This hollow shaft couples a servo motor to the sun gear of a gearbox. Zero is its front face, against the sun; distances run towards the motor, whose face is at 40.5 mm.

- Sun: a stub of 12.04 mm, 10 mm long, with a hardened knurl that cuts its own way in.
- Motor: plain shaft 14 k6, ending at 10.5 mm.
- Bearing 17 × 30 × 7 at 11.5 to 18.5 mm, pushed on from the front and kept by a 17 × 1 circlip ahead of it.
- Clamp ring: 16 mm bore, 10.5 mm wide, front face at 23.5 mm. It squeezes the hub onto the motor shaft. A 1.5 mm screw point inside it must stop it turning on the hub. It is delivered slack and must not fall off, yet must go on by hand.

Peak torque 15.3 Nm, up to 10,000 rpm. 3,000 a year.

One end must be soft enough for a knurl to cut, the other springy enough to be squeezed. 42CrMo4 bar tempered to 30 HRC does both without a later quench. Both bores and the sleeve are turned in one chucking, and the bearing seat is ground true to them.

The bore is 12 mm for the stub and 14.02 mm for the motor. The thinnest closed section is under the circlip's groove, 1.09 mm; there 15.3 Nm gives 42 MPa of shear. The bearing slides over a 16.9 mm nose and stops on a 20 mm collar.

The rear sleeve is 15.98 mm outside, with a wall of about 1 mm. Four slits, 14 mm long, let it close on the shaft. They are 1.6 mm wide, so the ring's screw point runs in one of them. A bead of 16.2 mm with 15° ramps keeps the slack ring on; the fingers spring inward to let it pass.

CAD program (build123d, mm):

```python
"""Input hub. z = 0 is the face on the sun. The narrow bore takes the sun's stub, the wide one the motor's shaft."""

from math import radians, tan
from build123d import *

FLANGE_LENGTH = 12.5
RING_LENGTH = 34.5
ADAPTER_LENGTH = 31
LEAD_IN = 0.5  # chamfer of seats and spigots
SMALL_LEAD_IN = 0.3
ROOT = 0.4  # radius of turned inside corners
RING_AT = FLANGE_LENGTH
ADAPTER_AT = RING_AT + RING_LENGTH
MOTOR_AT = ADAPTER_AT + ADAPTER_LENGTH
SEAT_FIT = 0.005  # k5 on the shafts
GROOVE_PLAY = 0.1  # a groove is this much wider than its ring
CLIP = dict(groove=16.2, t=1, back=2.3, ends=2.2, lug=3.4, lug_width=2.9, eye=1.7)  # DIN 471 17 x 1
RELIEF_WIDTH = 1.5  # run-out for the grinding wheel
RELIEF_DEPTH = 0.2
MOTOR_SHAFT_BORE = 14.02  # F7
MOTOR_SHAFT_LENGTH = 30
IN_BEARING = (17, 30, 7)
IN_BEARING_AT = 49
IN_SEAT_D = IN_BEARING[0] + SEAT_FIT
HUB_AT = 37.5
HUB_LENGTH = 35
HUB_NOSE_D = 16.9  # the bearing slides over it
HUB_COLLAR_D = 20
HUB_COLLAR_WIDTH = 1.5
HUB_NECK_D = 18  # the clamp ring stops on it
SLEEVE_LENGTH = 11.5
SLITS = 4
SLIT_WIDTH = 1.6
SLIT_LENGTH = 14
STUB_BORE = 12  # H7
STUB_LENGTH = MOTOR_AT - MOTOR_SHAFT_LENGTH - 0.5 - HUB_AT  # ends short of the motor's shaft
CLAMP_BORE = 16
SLEEVE_D = CLAMP_BORE - 0.02
BEAD_D = CLAMP_BORE + 0.2  # keeps the slack ring on the sleeve, whose fingers spring in to let it on and off
BEAD_ANGLE = 15  # of both its ramps
CLAMP_WIDTH = 10.5
HUB_CLIP_AT = IN_BEARING_AT - CLIP["t"]
IN_SNAP_RING_AT = IN_BEARING_AT + IN_BEARING[2]


def section(*corners):
    """The half section of a round piece, from (diameter, z) corners."""
    with BuildSketch(Plane.XZ) as half:
        with BuildLine():
            Polyline(*[(d / 2, z) for d, z in corners], close=True)
        make_face()
    return half.sketch


def rims(piece, *places):
    """The circular edges about z at these (diameter, z)."""
    rounds = piece.edges().filter_by(GeomType.CIRCLE)
    return [e for d, z in places for e in rounds
            if abs(2 * e.radius - d) < 1e-4 and (e.arc_center - Vector(0, 0, z)).length < 1e-4]


def groove_for(at, t):
    """From and to of the groove for a ring that lies between at and at + t."""
    return at - GROOVE_PLAY / 2, at + t + GROOVE_PLAY / 2


def bead():
    """(diameter, z) corners of the bead at the end of the hub's sleeve."""
    foot, slope = HUB_LENGTH - SLEEVE_LENGTH + CLAMP_WIDTH, 2 * tan(radians(BEAD_ANGLE))
    crest = foot + (BEAD_D - SLEEVE_D) / slope
    return (SLEEVE_D, foot), (BEAD_D, crest), (BEAD_D - slope * (HUB_LENGTH - crest), HUB_LENGTH)


groove_from, groove_to = groove_for(HUB_CLIP_AT - HUB_AT, CLIP["t"])
collar_from = IN_SNAP_RING_AT - HUB_AT
collar_to, sleeve_from = collar_from + HUB_COLLAR_WIDTH, HUB_LENGTH - SLEEVE_LENGTH
relief_d, relief_from = IN_SEAT_D - 2 * RELIEF_DEPTH, collar_from - RELIEF_WIDTH
with BuildPart() as hub:
    revolve(section((STUB_BORE, 0), (HUB_NOSE_D, 0), (HUB_NOSE_D, groove_from), (CLIP["groove"], groove_from),
                    (CLIP["groove"], groove_to), (IN_SEAT_D, groove_to), (IN_SEAT_D, relief_from),
                    (relief_d, relief_from), (relief_d, collar_from), (HUB_COLLAR_D, collar_from),
                    (HUB_COLLAR_D, collar_to), (HUB_NECK_D, collar_to), (HUB_NECK_D, sleeve_from),
                    (SLEEVE_D, sleeve_from), *bead(), (MOTOR_SHAFT_BORE, HUB_LENGTH),
                    (MOTOR_SHAFT_BORE, STUB_LENGTH), (STUB_BORE, STUB_LENGTH)), Axis.Z)
    chamfer(rims(hub, (HUB_NOSE_D, 0), (STUB_BORE, 0)), LEAD_IN)
    chamfer(rims(hub, (MOTOR_SHAFT_BORE, HUB_LENGTH)), SMALL_LEAD_IN)
    fillet(rims(hub, (HUB_NECK_D, collar_to), (SLEEVE_D, sleeve_from), (MOTOR_SHAFT_BORE, STUB_LENGTH)), ROOT)
    with BuildSketch(Plane.XY.offset(HUB_LENGTH)):
        with PolarLocations(SLEEVE_D / 2, SLITS):
            Rectangle(SLEEVE_D / 2, SLIT_WIDTH)
    extrude(amount=-SLIT_LENGTH, mode=Mode.SUBTRACT)

result = hub.part
```
